A customer's servo hangs on the belt housing of an electric cylinder. This part joins them and lets the belt be tensioned. Depths are from the servo's face, positions from its shaft.
- Servo: 92 mm square, 80 mm pilot up to 3 mm high, four M6 screws on a 100 mm circle at 45 degrees.
- Housing: a flat seat at 10 mm depth, 63.5 mm wide, with straight sides along the tensioning direction.
- The part moves 3 mm each way along the housing, without turning, and is then clamped by four M4 screws from the housing's side. These stand at −20 and 9 mm along the movement and 20 mm to either side, and reach 6.2 mm past the seat.
- A pulley 34 mm across must pass through.
- The belt pulls the servo sideways with about 300 N.

The two sides ask for different things: a precise round recess for the servo, and a straight guide for the housing. Both are quickly milled in a 92 mm square of 6061-T6 plate.

The plate is 11 mm thick. A channel 1 mm deep and 63.8 mm wide in its back straddles the housing, so the servo slides straight with 0.3 mm of play. On the front, the 80 H7 recess is 3.5 mm deep. Between them 6.5 mm remain, and that is the thread length for the clamping screws: they end 0.3 mm below the recess floor and cannot touch the servo. The M6 threads lie outside both recess and channel and have the full 11 mm.

Clamping holds by friction. At a modest 2 kN a screw, 4 × 2,000 × 0.15 = 1,200 N stands against the belt's 300 N. The central hole is 36 mm, 1 mm clear of the pulley all round.

The part in CadQuery (millimetres):

```python
"""Motor flange. z = 0 is the motor's face. The channel in its back straddles the housing and guides it while the belt is tensioned."""

import math
import cadquery as cq

SIDE = 63.5
EDGE = 0.5  # edge break and lead-in
M4 = 4
M6 = 6
FLANGE_SEAT = 2
FLANGE_W, FLANGE_T, FLANGE_R, FLANGE_FACE = 92, 11, 1.5, 8
MOTOR_PILOT_D, MOTOR_PILOT_DEPTH, MOTOR_PCD, PASS_D = 80, 3.5, 100, 36
GUIDE_W, GUIDE_DEPTH = SIDE + 0.3, FLANGE_T - FLANGE_FACE - FLANGE_SEAT
CLAMPS = [(x, y) for x in (-20, 9) for y in (-20, 20)]
MOTOR_BOLTS = [(MOTOR_PCD / 2 * math.cos(math.radians(a)), MOTOR_PCD / 2 * math.sin(math.radians(a))) for a in range(45, 360, 90)]

guide = (
    cq.Workplane("XY", origin=(0, 0, -FLANGE_T))
    .rect(FLANGE_W, GUIDE_W)
    .extrude(GUIDE_DEPTH)
)

result = (
    cq.Workplane("XY")
    .rect(FLANGE_W, FLANGE_W)
    .extrude(-FLANGE_T)
    .edges("|Z")
    .fillet(FLANGE_R)
    .faces(">Z")
    .edges()
    .chamfer(EDGE)
    .cut(guide)
    .faces(">Z")
    .workplane(origin=(0, 0, 0))
    .cboreHole(PASS_D, MOTOR_PILOT_D, MOTOR_PILOT_DEPTH)
    .faces(">Z")
    .edges(cq.selectors.RadiusNthSelector(-1))
    .chamfer(EDGE)
    .faces(">Z")
    .workplane(origin=(0, 0, 0))
    .pushPoints(MOTOR_BOLTS)
    .hole(M6)
    .faces(">Z")
    .workplane(origin=(0, 0, 0))
    .pushPoints(CLAMPS)
    .hole(M4)
)
```
